In the wheel drive of a robot vacuum, this gear takes the motor's motion and passes it on. Its fixed steel pin is 2 mm thick, 14 mm from the motor's shaft and 16.2 mm from the next axle. The motor carries a brass pinion with 10 teeth of module 0.5; the next gear is nylon, with 42 teeth of module 0.6. Both pinion sizes are shifted by 0.4 modules.

Along the pin, from the motor's seat, the brass teeth lie at 2.3 to 6.5 mm and the nylon ones at 6.6 to 10.8, between bosses that end at 2.4 and 11.2. The stage before it must reduce 4.6 to 1, and the one after 3.5 to 1. It runs at 1,100 rpm and carries 0.049 N·m at the motor's current limit, greased and shut in. There are two per robot, hence 60,000 a year.

The centres and ratios give 46 teeth of module 0.5 on the large wheel and 12 of module 0.6 on the small one. I mould both as one piece, so no joint has to carry the torque. Acetal runs well on a steel pin and against nylon and brass.

The small teeth are the weak ones: 0.049 N·m at a pitch radius of 3.6 mm is 13.6 N. Over 4.2 mm of shared width, with a form factor of 0.3, that bends them with about 18 MPa, which acetal bears for short peaks.

The wheel lies at 2.6 to 6.2 mm and the pinion reaches 11, which leaves 0.4 mm of end play. The bore is 2.1 mm. The wheel's face is recessed 1.6 mm to thin the web. A lobe on the hub carries the gate there, so its stub stays clear of the face that rubs on the boss.

The part in FreeCAD (millimetres):

```python
"""Wheel first gear."""

import math

import FreeCAD as App
import Part
from FreeCAD import Vector

DRAFT = 1
LEAD_IN = 0.3
CLUSTER_GATE = (3.5, 0)
WHEEL_STAGES = [(0.8, 11, 40), (0.6, 12, 42), (0.5, 10, 46)]  # module, pinion, wheel, from the output to the motor


def polar(radius, angle, about=(0, 0), z=0):
    return Vector(about[0] + radius * math.cos(math.radians(angle)), about[1] + radius * math.sin(math.radians(angle)), z)


def line(start, end):
    return Part.LineSegment(start, end).toShape()


def arc(start, middle, end):
    return Part.Arc(start, middle, end).toShape()


def tangent_angle(first, second):
    """Direction of the outward normal where a band runs anticlockwise from one circle (x, y, r) to the next."""
    dx, dy = second[0] - first[0], second[1] - first[1]
    return math.degrees(math.atan2(dy, dx) - math.acos((first[2] - second[2]) / math.hypot(dx, dy)))


def band(first, second, z, grow=0):
    """The outline of a band drawn tight round two circles (x, y, r)."""
    edges = []
    for a, b in ((first, second), (second, first)):
        angle, leave = tangent_angle(a, b), tangent_angle(b, a)
        sweep_angle = (leave - angle) % 360
        edges.append(line(polar(a[2] + grow, angle, a, z), polar(b[2] + grow, angle, b, z)))
        edges.append(arc(*(polar(b[2] + grow, angle + k * sweep_angle / 2, b, z) for k in range(3))))
    return Part.Wire(edges)


def prism(face, start, end):
    """A face drawn from one level to another."""
    return face.translated(Vector(0, 0, start)).extrude(Vector(0, 0, end - start))


BACKLASH = 0.1  # tooth thinning, in modules
PINION_SHIFT = 0.4
GEAR_PIN = 2


def shift_of(pinion):
    return PINION_SHIFT if pinion < 14 else 0


def tip_radius(module, count, shift):
    return module * (count / 2 + shift + (0.9 if shift > 0 else 1))


def teeth(module, count, shift=0):
    """Involute teeth of 20 degrees, one of them on +x."""
    pitch, pressure = module * count / 2, math.radians(20)
    base, root, tip = pitch * math.cos(pressure), pitch + module * (shift - 1.25), tip_radius(module, count, shift)

    def involute(angle):
        return math.tan(angle) - angle

    def half(r):
        return math.degrees((math.pi / 2 + 2 * shift * math.tan(pressure) - BACKLASH) / count + involute(pressure) - involute(math.acos(min(base / r, 1))))

    foot = max(base, root)
    flank = [(r, half(r)) for r in (foot, (foot + tip) / 2, tip)]
    edges, step = [], 360 / count
    for k in range(count):
        rising, falling = ([polar(r, k * step + way * a) for r, a in flank] for way in (-1, 1))
        gap = [polar(root, k * step + flank[0][1]), polar(root, (k + 1) * step - flank[0][1])]
        edges += [arc(*rising), line(rising[2], falling[2]), arc(*falling[::-1])]
        if foot > root:
            edges.append(line(falling[0], gap[0]))
        edges.append(line(*gap))
        if foot > root:
            edges.append(line(gap[1], polar(foot, (k + 1) * step - flank[0][1])))
    return Part.Face(Part.Wire(edges))


def pinion_teeth(stage):
    return teeth(stage[0], stage[1], shift_of(stage[1]))


def wheel_teeth(stage):
    return teeth(stage[0], stage[2], -shift_of(stage[1]))


driven = WHEEL_STAGES[2]
driving = WHEEL_STAGES[1]
wheel_z = (2.6, 6.2)
pinion_top = 11

gear = prism(wheel_teeth(driven), *wheel_z)
gear = gear.fuse(prism(pinion_teeth(driving), wheel_z[1], pinion_top)).removeSplitter()

# the hub's lobe carries the gate, clear of the thrust face
depth = 1.6
lean = depth * math.tan(math.radians(DRAFT))
rim = driven[0] * (driven[2] - 7) / 2
circles = (0, 0, 2.7), (*CLUSTER_GATE, 1)
hub = Part.makeLoft([band(*circles, wheel_z[0]), band(*circles, wheel_z[0] + depth, lean)], True, True)
pocket = Part.makeCone(rim, rim - lean, depth, Vector(0, 0, wheel_z[0])).cut(hub)
gear = gear.cut(pocket)

# the pin's bore, with its mouth chamfered
bore = (GEAR_PIN + 0.1) / 2
gear = gear.cut(Part.makeCylinder(bore, pinion_top - wheel_z[0], Vector(0, 0, wheel_z[0])))
gear = gear.cut(Part.makeCone(bore + LEAD_IN, bore - 0.2, LEAD_IN + 0.2, Vector(0, 0, wheel_z[0])))

result = gear
Part.show(result)
```
